Two of these hold down the battery of a mine robot, which drives over rubble.

- The battery weighs 5.5 kg. It is 165 mm long in the strap's direction and 110 mm high. It lies on 6 mm foam, to be squeezed to 4 mm.
- The feet stand on a flat plate, which is also the foam's base. M5 studs come through it, 95.5 mm either side of the battery's middle.
- A charging plug leaves the battery's end face, and its edge is 17 mm from the strap's middle line.
- The strap also stops the battery from sliding lengthwise, with no more than 1.5 mm of play at each end.
- Upward jolts of 5 g pull with 270 N on the pair.
- It comes off with a socket wrench from above. 24 a year.

A hat shape does both jobs: its top holds the battery down, and its legs stop it at both ends. I cut it from 2 mm 5052 sheet and fold it four times, feet first, while the blank is still easy to turn in the brake.

The top's underside is 114 mm above the feet, the battery's 110 mm plus 4 mm of foam. Tightening the nuts until the feet are down therefore sets the squeeze. The legs leave 1 mm at each end.

At 30 mm wide it passes the charging plug with 2 mm to spare. The holes lie 11 mm outside the legs' middle, which leaves room for nut and socket.

Each strap takes 135 N of the jolt. Spread over the 169 mm span, that is 2.85 N m at most, or 143 MPa on 30 × 2 mm, below the sheet's yield of about 190 MPa. The squeezed foam pushes the battery against the straps as well, and that comes on top. Loaded evenly, a strap yields at 180 N, so the pair has 90 N left for the foam. Its push at 4 mm is to be measured before the straps are made; if it is more, 3 mm sheet leaves 530 N, with the holes kept 95.5 mm from the middle to suit the studs. Bending of the legs in a lengthwise jolt is to be tested.

The model, in CadQuery:

```python
"""Battery strap."""

import cadquery as cq

CLEAR = {3: 3.4, 4: 4.5, 5: 5.5, 6: 6.6, 8: 9, 12: 13.5}  # clearance holes
THIN, THIN_R = 2, 2  # the strap's sheet, and its inside radius
BATTERY = (250, 165, 110)
BATTERY_PAD = 6
PAD_SQUEEZE = 2
STRAP_W = 30
STRAP_FOOT = 20
STRAP_H = BATTERY_PAD - PAD_SQUEEZE + BATTERY[2] + THIN / 2
STRAP_HALF = BATTERY[1] / 2 + 1 + THIN / 2
STRAP_END = STRAP_HALF + STRAP_FOOT
STRAP_OUT, STRAP_IN = STRAP_HALF + THIN / 2, STRAP_HALF - THIN / 2  # faces of the upright legs
STRAP_TOP, STRAP_UNDER = STRAP_H + THIN / 2, STRAP_H - THIN / 2  # faces of the bridge
STRAP_SCREW = STRAP_HALF + 11

strap = (
    cq.Workplane("XZ")
    .polyline([
        (-STRAP_END, THIN), (-STRAP_OUT, THIN), (-STRAP_OUT, STRAP_TOP),
        (STRAP_OUT, STRAP_TOP), (STRAP_OUT, THIN), (STRAP_END, THIN),
        (STRAP_END, 0), (STRAP_IN, 0), (STRAP_IN, STRAP_UNDER),
        (-STRAP_IN, STRAP_UNDER), (-STRAP_IN, 0), (-STRAP_END, 0),
    ])
    .close()
    .extrude(STRAP_W / 2, both=True)
    # insides of the bends, then their outsides
    .edges("|Y exc (<Z or >Z or <X or >X)")
    .fillet(THIN_R)
    .edges("(|Y and (<Z or >Z)) exc (<X or >X)")
    .fillet(THIN_R + THIN)
    .copyWorkplane(cq.Workplane("XY", origin=(0, 0, THIN)))
    .rarray(2 * STRAP_SCREW, 1, 2, 1)
    .hole(CLEAR[5])
)

result = strap
```
